- Closes the top and both sides of an operator console's screen housing.
- Front plate: 1.5 mm steel, 304 wide and 347 high above a crease, with its top corners rounded at 18 mm. The datum is the middle of the crease, on the plate's front face.
- Back plate: same outline, removable, with its front face 41.5 mm behind the datum.
- Monitor between them: 260 x 204 and 40 deep, centred 223 mm above the datum, put in from behind.
- Below the crease another housing, tilted by 30°, takes over.
- Loads: knocks and leaning hands. The monitor has its own support.
- Indoor use, in plain view. 100 a year.

Three sides could be three strips, but that puts two welds on the rounded corners that everybody sees. I bend one strip of 1.5 mm DC01 round all three. Its inside bend radius is 16.5 mm, so the outside comes to the front plate's 18 mm and the two edges run flush.

The strip is 40 mm wide, which is the monitor's depth, so the back plate closes on both. About 20 mm stays free round the monitor's sides and top for fitting it and its leads.

The strip's ends stop 0.5 mm above the crease. It has no holes: it is welded to the front plate and coated with it, and the back plate only lies against it.

The part in OpenSCAD (millimetres):

```openscad
// Screen band.

$fn = 96;

SHEET = 1.5;
CONSOLE_W = 304;
CONSOLE_H = 347;
CONSOLE_D = 40;
CONSOLE_R = 18;
FOOT = 0.5;  // height of the band's lower ends
eps = 0.01;

// An upright outline with its two top corners rounded.
module arch(width, bottom, top, radius) {
    hull() {
        for (side = [-1, 1])
            translate([side * (width / 2 - radius), top - radius])
                circle(r = radius);
        translate([-width / 2, bottom])
            square([width, 1]);
    }
}

// The section of bent sheet.
module console_band(length) {
    difference() {
        arch(CONSOLE_W, FOOT, length, CONSOLE_R);
        arch(CONSOLE_W - 2 * SHEET, FOOT - eps, length - SHEET, CONSOLE_R - SHEET);
    }
}

translate([0, SHEET + CONSOLE_D, 0])
    rotate([90, 0, 0])
        linear_extrude(height = CONSOLE_D)
            console_band(CONSOLE_H);
```
